Until a fibre plug is used, its polished ferrule tip must stay free of dust and must not be touched, not even by the cover that protects it. Along the axis from the plug's nose face, the 1.249 mm ferrule reaches 1.8 mm out, with a chamfer over its first 0.4 mm; inside, it stands in a 3.1 mm bore and ends at a barrel face, 1.9 mm across and 3.15 mm deep. Fingers must be able to pull the cover off a plug 4.47 mm square, and it must stay on in the bag without any other hold; at two per cord, 600,000 are used each year.

The cap holds by its own stretch, so it is moulded in TPE. Its bore is 1.05 mm and stretches 19% over about 1 mm of ferrule just behind the chamfer. Nearer the plug it widens to 1.4 mm, which guides the ferrule in and keeps the pull-off force down.

The cap stops against the barrel's face. Its floor then lies 0.85 mm ahead of the polished tip, so nothing touches the glass.

The stem tapers from 3.0 to 2.85 mm, which clears the 3.1 mm bore and serves as draft. The head is 4.7 mm across and 1 mm thick. It stands 3.7 mm clear of the nose and slightly wider than the plug, so fingers can get behind it. With the mould parted at the head's rim, two plates and a core are enough.

CAD program (OpenSCAD, mm):

```openscad
// Dust cap.

$fn = 96;

CATCH_X = 8.6;
FERRULE_OUT = 4.95;
TIP_TO_CATCH = 10.4;
LEAD_IN = 0.3;
CAP_X = -4.7;
CAP_HEAD_D = 4.7;
CAP_HEAD_T = 1.0;
CAP_D = 3.0;
CAP_BLEND = 0.8;
CAP_END_D = 2.85;
CAP_MOUTH = 1.4;
CAP_BORE = 1.05;
CAP_GRIP_X = -0.4;
CAP_DEPTH = 5.8;
TIP_X = CATCH_X - TIP_TO_CATCH;
BARREL_X = TIP_X + FERRULE_OUT;

under = CAP_X + CAP_HEAD_T;
floor_x = BARREL_X - CAP_DEPTH;
eps = 0.01;

// An outline of [x, diameter] points, revolved about the plug's axis.
module turned(points) {
    rotate([0, 90, 0])
        rotate_extrude()
            polygon([for (p = points) [p[1] / 2, p[0]]]);
}

module cap() {
    difference() {
        turned([
            [CAP_X, 0],
            // Rounded rim of the head
            for (a = [0 : 5 : 90]) [
                CAP_X + LEAD_IN * (1 - cos(a)),
                CAP_HEAD_D - 2 * LEAD_IN * (1 - sin(a))
            ],
            [under, CAP_HEAD_D],
            [under + CAP_BLEND, CAP_D],
            [BARREL_X, CAP_END_D],
            [BARREL_X, 0]
        ]);
        // The bore guides at its mouth and grips the ferrule just behind the tip
        turned([
            [floor_x, 0],
            [floor_x, CAP_BORE],
            [CAP_GRIP_X, CAP_BORE],
            [CAP_GRIP_X + 2 * LEAD_IN, CAP_MOUTH],
            [BARREL_X + eps, CAP_MOUTH],
            [BARREL_X + eps, 0]
        ]);
    }
}

cap();
```
